This plate closes the motor end of a transfer switch that is drawn together by tie rods. Take x outward from the switch's end face, y from its middle and z from the cabinet plate. The face is 92 wide, from z = 18 to 165. Six M4 rods stand 10 out of it at y = ±38.5 and z = 24.9, 91.5 and 158.1. Each needs a 9 mm washer, 0.8 thick, a lock nut 5 high and three threads to spare, and pulls with about 600 N. Two steel gear plates, 2 thick with undersides at z = 68 and 130, stand out 5.3 between y = -33 and 41. Each has 2 mm slots at y = ±20, open outward from x = 3, by which it must be held. On both sides a clamp toe 7 wide, centred at x = 7, reaches in to y = 41.5 between z = 36 and 45, and presses down with 200 N. The base's top, at z = 18 and 2 thick, has a slot 20.3 long from x = -1.5 to 4.5 to locate the plate. 10,000 a year.

The rods set the section. Of their 10 mm, washer, nut and three threads take 0.8 + 5 + 2.1, so the floor under each nut can be only 2 thick. An 8 mm plate with nut pockets 6 deep gives that and sinks the nuts.

Solid 8 mm plastic would cool slowly and sink, so the plate is a tray moulded in PA6-GF30 V0: a 2 mm skin outside, and ribs of 1.2 toward the switch. Bosses 13 square surround the nut pockets.

Two upright ribs stand at y = ±20. They are notched 3 deep at the gear plates' levels, so that the slots straddle them and hold the plates both ways.

The clamp notches have 2.5 of solid plastic under their floors. A tenon 3 x 20 drops 1.8 into the base. It locates the plate across the switch, and leaves 1.5 either way along it for the stack's tolerance.

CAD program (CadQuery, mm):

```python
"""Left end plate. It is drawn as its mirror image, the right one, and mirrored at the end:
the finished plate lies from x = 0 to -8, so outward is -x here. y and z are the brief's."""

from math import radians, sqrt, tan
import cadquery as cq

DRAFT = 0.5
WALL, RIB = 2, 1.2
CORNER_R = 0.8
ROOT_R = 0.5
PLAY = 0.1
M4_HOLE = 4.3
BASE_H = 18
FOOT_SEAT = 18
FOOT_H = 27
TOE_Y = 41
HALF_D = 46
SHELL_H, CAP_TOP, SPACER_H = 30.5, 37, 12
LOWER_Z = BASE_H + CAP_TOP
MID_Z = LOWER_Z + SHELL_H + SPACER_H / 2
UPPER_Z = 2 * MID_Z - LOWER_Z
TOP_Z = UPPER_Z + CAP_TOP
ROD_Y = 38.5
ROD_Z = 30.1
END_T, END_SEAMS, SEAM_W, SEAM_DEEP = 8, (-25.5, 36), 1, 0.7
NUT_POCKET, NUT_POCKET_R, NUT_POCKET_DEEP, NUT_BOSS = 10.5, 1.5, 6, 13
END_RIB_Y, END_RIB_PITCH, END_SEAT = 20, 50.5, 3
TOE_LEDGE = 2.5
END_TENON = (3, 20, 1.8)
PLATE_ZS = (68, 130)
PLATE_T = 2


def both(half):
    return (-half, half)


def about(middle, size):
    return (middle - size / 2, middle + size / 2)


def rectangle(y, z, radius=0):
    """The outline of a rectangle over two spans."""
    return [(y[0], z[0], radius), (y[1], z[0], radius), (y[1], z[1], radius), (y[0], z[1], radius)]


def section(outline, x, inset=0):
    """A wire across x, moved in by an inset; the outline gives its square corners
    counterclockwise, as (y, z, radius)."""
    wire = cq.Workplane("YZ", origin=(x, 0, 0))
    points = [cq.Vector(y, z) for y, z, _ in outline]
    for i, point in enumerate(points):
        before = (point - points[i - 1]).normalized()
        after = (points[(i + 1) % len(points)] - point).normalized()
        turn = before.cross(after).z  # 1 at an outward corner, -1 at an inward one
        corner = point + (after - before) * (turn * inset)
        radius = outline[i][2]
        if radius:
            radius -= turn * inset
        start = corner - before * radius
        wire = wire.lineTo(start.x, start.y) if i else wire.moveTo(start.x, start.y)
        if radius:
            middle = corner + (after - before) * (radius * (1 - sqrt(0.5)))
            end = corner + after * radius
            wire = wire.threePointArc((middle.x, middle.y), (end.x, end.y))
    return wire.close().val()


def drafted(outline, span, taper=DRAFT):
    """A drafted solid along x; a negative taper widens it."""
    inset = abs(span[1] - span[0]) * tan(radians(taper))
    wires = [section(outline, span[0]), section(outline, span[1], inset)]
    return cq.Workplane(obj=cq.Solid.makeLoft(wires, True))


def pocket(outline, span):
    """A moulded pocket: drafted, and rounded at its floor."""
    floor = ">X" if span[1] > span[0] else "<X"
    return drafted(outline, span).faces(floor).edges().fillet(ROOT_R)


RODS = [(y, z) for y in both(ROD_Y) for z in (LOWER_Z - ROD_Z, MID_Z, UPPER_Z + ROD_Z)]


def side_cells(levels, notch):
    """The outlines of the cells between a tall rib and the side wall, from the bottom up."""
    rib, wall = END_RIB_Y + RIB / 2, HALF_D - WALL
    boss, toe = ROD_Y - NUT_BOSS / 2, TOE_Y - RIB
    boss_r = NUT_POCKET_R + RIB
    (z0, z1), (z2, z3), (z4, z5), (z6, z7) = levels
    low_boss = LOWER_Z - ROD_Z + NUT_BOSS / 2
    mid_boss = about(MID_Z, NUT_BOSS)
    top_boss = UPPER_Z + ROD_Z - NUT_BOSS / 2
    ledge, lintel = notch[0] - TOE_LEDGE, notch[1] + RIB
    r = CORNER_R
    return [
        [(rib, z0, r), (boss, z0, r), (boss, low_boss, boss_r), (wall, low_boss, r),
         (wall, ledge, r), (toe, ledge, 0), (toe, z1, r), (rib, z1, r)],
        [(rib, z2, r), (toe, z2, r), (toe, lintel, 0), (wall, lintel, r),
         (wall, mid_boss[0], r), (boss, mid_boss[0], boss_r), (boss, z3, r), (rib, z3, r)],
        [(rib, z4, r), (boss, z4, r), (boss, mid_boss[1], boss_r), (wall, mid_boss[1], r),
         (wall, z5, r), (rib, z5, r)],
        [(rib, z6, r), (wall, z6, r), (wall, top_boss, r), (boss, top_boss, boss_r),
         (boss, z7, r), (rib, z7, r)],
    ]


def make_right_end_plate():
    """A ribbed tray whose open side lies on x = 0."""
    notch = (BASE_H + FOOT_SEAT, BASE_H + FOOT_H + 3 * PLAY)
    ribs = [MID_Z + i * END_RIB_PITCH for i in (-1, 0, 1)]
    levels = list(zip([BASE_H + WALL, *[z + RIB / 2 for z in ribs]],
                      [*[z - RIB / 2 for z in ribs], TOP_Z - WALL]))

    plate = drafted(rectangle(both(HALF_D), (BASE_H, TOP_Z)), (0, END_T))
    for level in levels:
        cell = rectangle(both(END_RIB_Y - RIB / 2), level, CORNER_R)
        plate = plate.cut(pocket(cell, (0, END_T - WALL)))
    for outline in side_cells(levels, notch):
        cell = pocket(outline, (0, END_T - WALL))
        plate = plate.cut(cell).cut(cell.mirror("XZ"))

    tenon = rectangle(both(END_TENON[1] / 2), (BASE_H - END_TENON[2], BASE_H + RIB))
    plate = plate.union(drafted(tenon, (0, END_TENON[0])))

    for y in both(HALF_D):
        opening = rectangle(about(y, 2 * (HALF_D - TOE_Y + PLAY)),
                            about(sum(notch) / 2, notch[1] - notch[0] + PLAY), ROOT_R)
        plate = plate.cut(drafted(opening, (END_T, 0)))

    for y, z in RODS:
        nut = rectangle(about(y, NUT_POCKET), about(z, NUT_POCKET), NUT_POCKET_R)
        plate = plate.cut(pocket(nut, (END_T, END_T - NUT_POCKET_DEEP)))
    plate = plate.cut(cq.Workplane("YZ").pushPoints(RODS).circle(M4_HOLE / 2).extrude(END_T))

    for z in PLATE_ZS:
        seat = cq.Workplane("XY").box(END_SEAT, 2 * (END_RIB_Y + WALL), PLATE_T + PLAY, centered=(False, True, False))
        plate = plate.cut(seat.translate((0, 0, z)))  # seats of the gear plates
    for y in END_SEAMS:
        seam = rectangle(about(y, SEAM_W), about(TOP_Z, 2 * SEAM_DEEP))
        plate = plate.cut(drafted(seam, (0, END_T), -DRAFT))
    return plate


right = make_right_end_plate()
result = right.mirror("YZ")
```
